Four posts carry the output of a server power module from its main board up to a smaller board with the card-edge contacts.
- Each carries 54 A continuously, in air at up to 40 °C. Keep below 5 A/mm².
- The boards' facing sides are 3.0 mm apart, and the posts should keep them so during soldering.
- The lower board is 1.6 mm thick, the upper 1.57 mm. Both have plated holes of 4.3 mm, on one axis.
- Up to 2 mm may stand out below the lower board and 3 mm above the upper one.
- The nearest post is 6.8 mm away on centre and may have the other polarity; leave at least 1 mm between them.
- The upper board is lowered over all four posts at once.
- Volume: 400,000 a year.

Current sets the diameter: 4 mm of copper is 12.6 mm², so 54 A makes 4.3 A/mm². It also fits the 4.3 mm holes with room for solder.

A collar, 5.6 mm across and 3.0 mm high, sits between the boards and spaces them without a separate sleeve. It leaves 1.2 mm to the next post's collar.

The post is cold headed from wire, with the collar upset in one blow, which wastes no copper and suits 400,000 a year. It is then tinned for soldering.

It stands 1.2 mm out below the lower board and 1.6 mm above the upper one. Overall it is 9.0 mm long. The top edge is rounded by 1.5 mm, so that the upper board finds all four posts, and the lower end has a 0.3 mm chamfer.

CAD program (FreeCAD, mm):

```python
"""Power post."""

import FreeCAD as App
import Part
from FreeCAD import Vector

PCB_T, CARD_T = 1.6, 1.57  # CRPS card edge: 1.57 thick, 8.5 above the bottom
MAIN_Z, EDGE_Z = 3.9, 8.5
MAIN_TOP = MAIN_Z + PCB_T
GAP = EDGE_Z - MAIN_TOP
POST_D = 4
POST_COLLAR = 5.6
POST_TOP, POST_DOME, POST_LEAD = GAP + CARD_T + 1.6, 1.5, 0.3
PIN_OUT = PCB_T + 1.2

collar = Part.makeCylinder(POST_COLLAR / 2, GAP)

post = Part.makeCylinder(POST_D / 2, PIN_OUT + POST_TOP, Vector(0, 0, -PIN_OUT))
top = [e for e in post.Edges if e.CenterOfMass.z > POST_TOP - 0.01]
post = post.makeFillet(POST_DOME, top)
bottom = [e for e in post.Edges if e.CenterOfMass.z < -PIN_OUT + 0.01]
post = post.makeChamfer(POST_LEAD, bottom)
post = post.fuse(collar)

result = post
Part.show(result)
```
